- Left wall of a soil-collecting sledge, joining tube, hopper and sieve to the skid. Ten a year.
- Datum: middle of the skid's rear edge, at the sole; x right, y forward, z up.
- Skid deck: z 2. M3 bolts at x −36.3 (y 7, 22.5), −46 (138.5, 154), −43 (348.5, 364).
- Inner parts bear on the plane x = −(42.4 − 0.0157y − 0.0542z).
- M3 bolts there, (y, z): (12, 38.2), (16.8, 47), (174, 58.2), (185, 72.5), (103.4, 175.4), (119.2, 169.9), (135, 164.4), (58.8, 130.8).
- Tube axis: from (136.8, 163.8), falling forward at 27.6°. Bolts 15 mm above it at 3.5, 15.5, 146, 156, 258.5, 269.5 along; 15 mm below at 13.5, 23.5, 145.5, 156.5, 258.5, 269.5. The upper row's height varies by 1 mm.
- Keep clear: a 64 mm wide central tongue to y 35; spring anchors and bolts, y 30 to 130, up to z 23.3.
- A 6 mm cable is tied outside at z 36, y 68 to 130, and enters at (174, 24).
- Load: 25 N rearward.

Every interface lies on one leaning plane or on the skid, so one 1 mm sheet of 5052-H32 does the job: laser-cut, with three feet bent. Ten a year pays for no tooling.

The rear foot folds inward and ends at x −32.3, 0.3 mm from the tongue, so it also guides it. The other two fold outward, where a spanner reaches their nuts.

Between the rear and middle feet the lower edge arches up to z 27.5, 4.2 mm above the spring anchors. The rail left above it is 15.5 mm high and takes the cable's ties. A small triangular window lets the cable in.

Both bolt rows on the tube can't fit round holes if their spacing varies, so the upper six are slots, 5.2 mm between end centres, square to the tube. The rest are 3.4 mm holes.

Strength is no issue: 25 N on a single bolt presses its hole with 25 / (3 × 1) = 8 MPa. Two large windows are cut out, which saves 39 g. The slimmest long strip they leave is the rail. If it alone took the 25 N from the highest bolt, 176 mm up, it would bend with 25 × 176 / (1 × 15.5² / 6) = 110 MPa; 5052-H32 yields at 160 MPa or more.

The part in CadQuery (millimetres):

```python
"""Left plate."""

from math import atan2, cos, degrees, radians, sin, tan
import cadquery as cq

SHEET = 1
BEND_R = 1
CORNER_R = 2
M3_HOLE = 3.4
SKID_T = 2
PLATE_X, PLATE_LEAN, PLATE_TOE = 42.9, 3.1, 0.9
PLATE_REAR, PLATE_FRONT, PLATE_GAP = 2.5, 368.5, 0.3
KNEE_Z, BROW = 37.5, (80.5, 179.5)
ARCH_TO, ARCH_Z = 134, 27.5
FOOT_LENGTH, FOOT_RELIEF_W, FOOT_RELIEF_Z, FOOT_PITCH = 24.5, 3, 5.8, 15.5
FEET = [  # rear end, x of the bolts, x of the edge
    (PLATE_REAR, 36.3, 32.3),
    (ARCH_TO, 46, 50),
    (PLATE_FRONT - FOOT_LENGTH, 43, 47),
]
RAIL_TOP, SILL_Z = 43, 19
CUP_WINDOW = [(47, RAIL_TOP), (150, RAIL_TOP), (196.5, 104.3), (138.2, 134.3), (92.4, 127.5)]
FRONT_WINDOW = [(195.5, 41.5), (238.5, SILL_Z), (334.5, SILL_Z), (339, 28.5), (221.3, 90.5)]
HOPPER_WINDOW = [(96, 143.7), (129.7, 148.5), (127.5, 163), (93.7, 158.3)]
CABLE_WINDOW = [(157.3, SILL_Z), (194.5, SILL_Z), (167.3, 33.2)]
WINDOW_R = 1.5
TUBE_OUTLET, TUBE_SLOPE = (136.8, 163.8), 27.6
TUBE_D = 50
EDGE_T = 4.5  # the plates' sloping edge
SLOT_FROM, SLOT_TO = 13.5, 18.7  # centres of the slots' ends, above the tube's axis and square to it
TUBE_BOLT_DROP = 11
UPPER = [  # middle, along the tube's axis from its outlet; width; bolts from the middle
    (9.5, 30.5, (-6, 6)),
    (151, 20, (-5, 5)),
    (264, 21, (-5.5, 5.5)),
]
LOWER = [  # middle; bolts from the middle
    (18.5, (-5, 5)),
    (151, (-5.5, 5.5)),
    (264, (-5.5, 5.5)),
]
REAR_W, REAR_BOLT_DROP, REAR_BOLTS = 20.4, 8, (-5, 5)
MIDDLE_AT, MIDDLE_SLOPE = (172.1, 71), 52.7
MIDDLE_BOLT_DROP, MIDDLE_BOLTS = 9.3, (-9, 9)
HOPPER_BOLT, HOPPER_BOLT_PITCH, HOPPER_BOLT_SLOPE = (119.2, 169.9), 16.7, 19.4
SIEVE_AT, SIEVE_SLOPE = (65.2, 126), 12.3
TRAY_BOLT = (-5.2, 6)


def slope(y, z, angle):
    """x across, y forward and rising at the angle, z square to both."""
    return cq.Plane((0, y, z), (1, 0, 0), (0, -sin(radians(angle)), cos(radians(angle))))


def at(plane, x, y, z=0):
    return plane.toWorldCoords((x, y, z))


def reverse(plane):
    return cq.Plane(plane.origin, plane.xDir, plane.zDir * -1)


def across(plane, point):
    """Where a line along x through the point meets the plane."""
    return point + cq.Vector((plane.origin - point).dot(plane.zDir) / plane.zDir.x, 0, 0)


PLATE = cq.Plane((PLATE_X, 0, 0), normal=(1, tan(radians(PLATE_TOE)), tan(radians(PLATE_LEAN))))
FOOT = cq.Plane((0, 0, SKID_T + SHEET / 2), (1, 0, 0), (0, 0, 1))
TUBE = slope(*TUBE_OUTLET, -TUBE_SLOPE)
SIEVE_TOP = slope(*SIEVE_AT, SIEVE_SLOPE)
STRAP_T = TUBE_D / 2 + SHEET
REAR_SLOPE = degrees(atan2(BROW[1] - KNEE_Z, BROW[0] - PLATE_REAR))
REAR = slope(PLATE_REAR, KNEE_Z, REAR_SLOPE)
MIDDLE = slope(*MIDDLE_AT, MIDDLE_SLOPE)
HOPPER = slope(*HOPPER_BOLT, -HOPPER_BOLT_SLOPE)

PLATE_BOLTS = [across(PLATE, p) for p in (
    *(at(TUBE, 0, s + b, TUBE_BOLT_DROP - STRAP_T) for s, bolts in LOWER for b in bolts),
    *(at(REAR, 0, REAR_W / 2 + b, -REAR_BOLT_DROP) for b in REAR_BOLTS),
    *(at(MIDDLE, 0, b, -MIDDLE_BOLT_DROP) for b in MIDDLE_BOLTS),
    *(at(HOPPER, 0, k * HOPPER_BOLT_PITCH) for k in (-1, 0, 1)),
    at(SIEVE_TOP, 0, *TRAY_BOLT),
)]
FOOT_BOLTS = [cq.Vector(x, y + (FOOT_LENGTH + k * FOOT_PITCH) / 2, FOOT.origin.z) for y, x, _ in FEET for k in (-1, 1)]


def flat(plane, points):
    """Points in space as (x, y) on the plane."""
    return [plane.toLocalCoords(p).toTuple()[:2] for p in points]


def bend(a, b, start, end):
    """The bend between the sheets a and b, whose normals point into it, from start to end. Gives it and its two edges: on a, on b."""
    radius, dot = BEND_R + SHEET / 2, a.zDir.dot(b.zDir)
    da, db = a.origin.dot(a.zDir) + radius, b.origin.dot(b.zDir) + radius
    centre = (a.zDir * (da - db * dot) + b.zDir * (db - da * dot)) * (1 / (1 - dot * dot))
    way = a.zDir.cross(b.zDir).normalized()
    ends = [centre + way * (p - centre).dot(way) for p in (start, end)]
    length = (ends[1] - ends[0]).dot(way)
    body = (
        cq.Workplane(cq.Plane(ends[0], way, way.cross(a.zDir * -1)))
        .polyline([(0, BEND_R), (length, BEND_R), (length, BEND_R + SHEET), (0, BEND_R + SHEET)])
        .close()
        .revolve(degrees(a.zDir.getAngle(b.zDir)), (0, 0, 0), (1, 0, 0))
    )
    return body, *([p - plane.zDir * radius for p in ends] for plane in (a, b))


def middle_of(plane, thickness):
    """A workplane from which an extrusion of the thickness lies evenly about the plane."""
    return cq.Workplane(plane).workplane(offset=-thickness / 2)


def wall(plane, corners):
    """A sheet through corners in space, each a point or (point, radius)."""
    pairs = [c if isinstance(c, tuple) else (c, 0) for c in corners]
    body = middle_of(plane, SHEET).polyline(flat(plane, [p for p, _ in pairs])).close().extrude(SHEET)
    for radius in sorted({r for _, r in pairs if r}):
        edges = [
            body.edges(cq.selectors.NearestToPointSelector(p.toTuple())).val()
            for p, r in pairs if r == radius
        ]
        body = body.newObject(edges).fillet(radius)
    return body


def pins(plane, points, diameter):
    return middle_of(plane, 2 * SHEET).pushPoints(flat(plane, points)).circle(diameter / 2).extrude(2 * SHEET)


def make_right_plate():
    def point(y, z):
        return across(PLATE, cq.Vector(0, y, z))

    def on_tube(s, t):
        return across(PLATE, at(TUBE, 0, s, t))

    roots, feet = [], []
    for y, _, edge in FEET:
        start, end = point(y, SKID_T), point(y + FOOT_LENGTH, SKID_T)
        corner, root, sole = bend(PLATE if edge > start.x else reverse(PLATE), FOOT, start, end)
        foot = wall(FOOT, [*sole, *((cq.Vector(edge, p.y, p.z), CORNER_R) for p in sole[::-1])])
        feet.append(foot.union(corner))
        roots.append(root)
    rear, middle, front = roots
    low = SKID_T + PLATE_GAP
    after, before = middle[1].y, front[0].y
    tabs = [(s - w / 2, s + w / 2) for s, w, _ in UPPER]
    chin = on_tube(tabs[-1][1], 0)
    plate = wall(PLATE, [
        *rear, (point(rear[1].y, ARCH_Z), WINDOW_R), (point(middle[0].y, ARCH_Z), WINDOW_R), *middle,
        point(after, FOOT_RELIEF_Z), point(after + FOOT_RELIEF_W, FOOT_RELIEF_Z), point(after + FOOT_RELIEF_W, low),
        point(before - FOOT_RELIEF_W, low), point(before - FOOT_RELIEF_W, FOOT_RELIEF_Z), point(before, FOOT_RELIEF_Z), *front,
        on_tube(tabs[-1][1], (front[1].y - chin.y) / TUBE.zDir.y),
        *[(on_tube(s, t), SHEET) for start, end in tabs[::-1]
          for s, t in ((end, EDGE_T), (end, STRAP_T), (start, STRAP_T), (start, EDGE_T))][1:-1],
        (point(*BROW), SHEET), point(rear[0].y, KNEE_Z),
    ])
    for foot in feet:
        plate = plate.union(foot)

    for window in (CUP_WINDOW, FRONT_WINDOW, HOPPER_WINDOW, CABLE_WINDOW):
        plate = plate.cut(
            middle_of(PLATE, 2 * SHEET)
            .polyline(flat(PLATE, [point(*corner) for corner in window]))
            .close()
            .extrude(2 * SHEET)
            .edges(cq.selectors.ParallelDirSelector(PLATE.zDir))
            .fillet(WINDOW_R)
        )

    (ax, ay), (bx, by) = flat(PLATE, [on_tube(0, SLOT_FROM), on_tube(0, SLOT_TO)])
    slots = [on_tube(s + b, (SLOT_FROM + SLOT_TO) / 2) for s, _, bolts in UPPER for b in bolts]
    plate = plate.cut(
        middle_of(PLATE, 2 * SHEET)
        .pushPoints(flat(PLATE, slots))
        .slot2D(SLOT_TO - SLOT_FROM + M3_HOLE, M3_HOLE, degrees(atan2(by - ay, bx - ax)))
        .extrude(2 * SHEET)
    )
    return plate.cut(pins(PLATE, PLATE_BOLTS, M3_HOLE)).cut(pins(FOOT, FOOT_BOLTS, M3_HOLE))


result = make_right_plate().mirror("YZ")
```
